- Closes the hatch in a rover's deck and is the mounting surface for small experiments with M4 screws. Heavy payload goes on rails beside it.
- Datum: the hatch's middle; y rearward. The hatch is 340 × 520.
- Foam frame on the deck round the hatch: 400 × 548 outside, 10 wide, 3 thick, to be squeezed to 2. Washers 2 thick and 15 across, between deck and lid at each screw, stop it there.
- M5 threads in the deck: x ±208 at y −247, −77, 93 and 263; x 0 and ±72 at y 282. They sit in a welded hull, so they may be off by a millimetre. There are none at the front.
- Rails: inner faces at x ±225. Their brackets begin at y ±327.
- Rain must not get in, whether the M4 points are used or not.
- Opened to change the battery. Five a year.

Users' hole patterns aren't known, so the lid offers a regular grid: twenty M4 points, 4 by 5, at 104 mm. The 3 mm 5052 sheet is too thin for useful threads, so each point is a 5.4 mm hole for a clinch nut with a closed end, which keeps rain out even when empty. These holes are drilled to size after the laser.

At 444 × 580 it covers the foam on all sides and leaves 3 mm to each rail, so it lifts straight out with the rails in place. The middle is set 8 mm to the rear to reach the rear screws.

The eleven screw holes are 7 mm for M5, which takes up the hull's error of a millimetre; 6.5 mm would take up only 0.75 mm. A 15 mm washer under each screw's head spans them. The washers between deck and lid are glued to the lid with the screws in place, so that their 5.3 mm bores follow the threads. The screws also pass the deck's skin, whose designer is asked to open its 6.5 mm holes to 7 mm as well. The front edge has no screws, and flat sheet alone would bow there, so a separate stiffener is needed under it.

The model, in CadQuery:

```python
"""Lid. Deck plate with a grid of M4 points for experiments; blind nuts close them from below."""

import cadquery as cq

BOTH = (1, -1)
WIDE = {4: 5, 5: 7, 6: 8}  # where the welded hull sets the screw's place
CLINCH_HOLE = {3: 4.2, 4: 5.4, 5: 6.4, 6: 8.7}
TUBE_Y = 282
LID_W, LID_L, LID_Y, LID_T, GRID = 444, 580, 8, 3, 104
LID_GRID = [(GRID * (i - 1.5), LID_Y + GRID * (k - 2)) for i in range(4) for k in range(5)]
LID_SCREW_X = 208
LID_SIDE_SCREWS = [(s * LID_SCREW_X, LID_Y + y) for s in BOTH for y in (-255, -85, 85, 255)]
LID_REAR_SCREWS = [(x, TUBE_Y) for x in (-72, 0, 72)]
LID_SCREWS = LID_SIDE_SCREWS + LID_REAR_SCREWS


lid = (
    cq.Workplane("XY", origin=(0, LID_Y, 0))
    .rect(LID_W, LID_L)
    .extrude(LID_T)
    .edges("|Z")
    .fillet(5)
    .faces(">Z")
    .workplane(origin=(0, 0, 0))
    .pushPoints(LID_GRID)
    .hole(CLINCH_HOLE[4])
    .pushPoints(LID_SCREWS)
    .hole(WIDE[5])
)

result = lid
```
